- Closes the bottom and back of a wall-hung ventilation cabinet, carries its weight to the wall and holds the door's foot.
- Datum: middle of the cabinet's lower front edge; x right, y back, z up.
- Side panels: inner faces at x ±299; their 17 mm flanges lap this part from outside, below z 1 and behind y 384.
- Top panel: rear flange with its outer face at y 383, z 524.5 to 541.
- Wall hooks: 50 mm wide, at x ±180, bearing upwards at z 522; inside the back their tongues stand at y 379 to 381, up to z 532. The cabinet weighs up to 55 kg, so 270 N each.
- Wall pads: 8 mm thick, glued to the back at x ±180, z 20 to 50. The weight hangs about 190 mm in front of the back and tips the cabinet forwards about them, which pulls each hook with 270 × 190 / 490 = 105 N.
- Door: underside at z 16; a lip 560 mm wide at y −6 to −5 reaches down to z 3. It needs about 1 mm of side play and pushes forwards with up to 250 N.
- Drain cup, 39 mm across, passes at x 193, y 214.
- Visible, indoors, above a washing machine.
- 4,000 a year.

I make bottom and back from one sheet, so the weight has no seam to cross at the lower rear edge. It is 1 mm galvanised steel, laser-cut, folded and powder coated white; a die this large is not worth it at 4,000 a year.

The hooks enter two windows 54 mm wide. The strip above each is 16.5 mm deep: 270 × 54 / 8 on 45 mm³ gives 40 MPa. The forward pull bends it across its thickness: 105 × 54 / 8 on 2.75 mm³ gives 258 MPa, too much for the strip alone. The top panel's flange, 1 mm from the hook's tongue, then meets it and takes the pull 8.5 mm below its fold: 105 / 50 × 8.5 = 18 Nmm per mm, about 107 MPa. So the cabinet must not be hung without its top panel.

In front the sheet turns up into a sill 15 mm high. The door's push at its top edge bends it with 250 / 560 × 14.5 = 6.5 Nmm per mm, about 39 MPa. Tabs folded back at the sill's ends leave the lip 1 mm a side.

The drain hole is 42 mm, 1.5 mm clear of the cup. Fourteen 3.2 mm holes take rivets to the side and top panels.

The part in OpenSCAD (millimetres):

```openscad
// Base. Bottom and back in one, with the sill behind which the door's lip drops.

$fn = 96;

WIDTH = 600;
DEPTH = 385;
T = 1; // sheet; every bend has an inside radius of one thickness
H = T / 2;
CORNER = 2 * T; // a flange stops this far short of its neighbour's middle plane
LAP = 14;
X_SIDE = WIDTH / 2 - H;
Y_SILL = -7;
Y_FACE = 2.5;
Y_BACK = DEPTH - 1.5;
Z_BASE = 1.5;
Z_TOP = 540.5;
SILL_TOP = 16;
SILL_X = 281.5; // the tabs at the sill's ends, which centre the door
HOOK_X = 180;
HOOK_W = 50;
HOOK_Z = 522;
DRAIN_AT = [193, 214];
DRAIN_D = 28;
RIVET_HOLE = 3.2;

RIVET_X = 289;
RIVET_YS = [36, DEPTH / 2, DEPTH - 36];
RIVET_ZS = [42, 264, 504];

// Quarter arc of a bend, from the leg along x to the leg along y
function arc(r) = let (n = $fn / 4)
    [for (i = [0 : n]) [2 * T - r * sin(90 * i / n), 2 * T - r * cos(90 * i / n)]];

function reversed(points) = [for (i = [len(points) - 1 : -1 : 0]) points[i]];

// Section of a folded sheet: outside corner at the origin, legs a along x and b along y
module bend(a, b) {
    polygon(concat(
        [[a, T], [a, 0]],
        arc(2 * T),
        [[0, b], [T, b]],
        reversed(arc(T))
    ));
}

// Extrude a section drawn in y and z to half the width on each side
module across(half) {
    rotate([90, 0, 90])
        linear_extrude(2 * half, center = true)
            children();
}

// Bottom and back
module panel() {
    across(X_SIDE - CORNER)
        translate([Y_BACK + H, Z_BASE - H])
            mirror([1, 0])
                bend(Y_BACK + H - Y_FACE, Z_TOP - CORNER - Z_BASE + H);
}

// Sill
module sill() {
    across(SILL_X - CORNER)
        translate([Y_SILL - H, Z_BASE - H])
            bend(LAP - Y_SILL + H, SILL_TOP - Z_BASE + H);
}

// Tabs at the sill's ends
module tabs() {
    z_tab = Z_BASE + CORNER;
    translate([0, 0, z_tab])
        linear_extrude(SILL_TOP - z_tab)
            for (m = [0, 1])
                mirror([m, 0])
                    translate([-SILL_X - H, Y_SILL - H])
                        bend(SILL_X + T, -Y_SILL); // the two halves overlap in the middle
}

// Rivet holes and the drain in the bottom
module bottom_holes() {
    linear_extrude(4)
        for (s = [-1, 1], y = RIVET_YS)
            translate([s * RIVET_X, y])
                circle(d = RIVET_HOLE);
}

module drain() {
    translate(DRAIN_AT)
        cylinder(h = 4, d = DRAIN_D + 14);
}

// Rivet holes and hook openings in the back
module back_holes() {
    points = concat(
        [for (s = [-1, 1], z = RIVET_ZS) [s * RIVET_X, z]],
        [for (x = [-120, 120]) [x, 532]]
    );
    translate([0, DEPTH, 0])
        rotate([90, 0, 0])
            linear_extrude(4)
                for (p = points)
                    translate(p)
                        circle(d = RIVET_HOLE);
}

module hooks() {
    translate([0, DEPTH, 0])
        rotate([90, 0, 0])
            linear_extrude(4)
                for (s = [-1, 1])
                    translate([s * HOOK_X, HOOK_Z - 11])
                        square([HOOK_W + 4, 22], center = true);
}

difference() {
    union() {
        panel();
        sill();
        tabs();
    }
    bottom_holes();
    drain();
    back_holes();
    hooks();
}
```
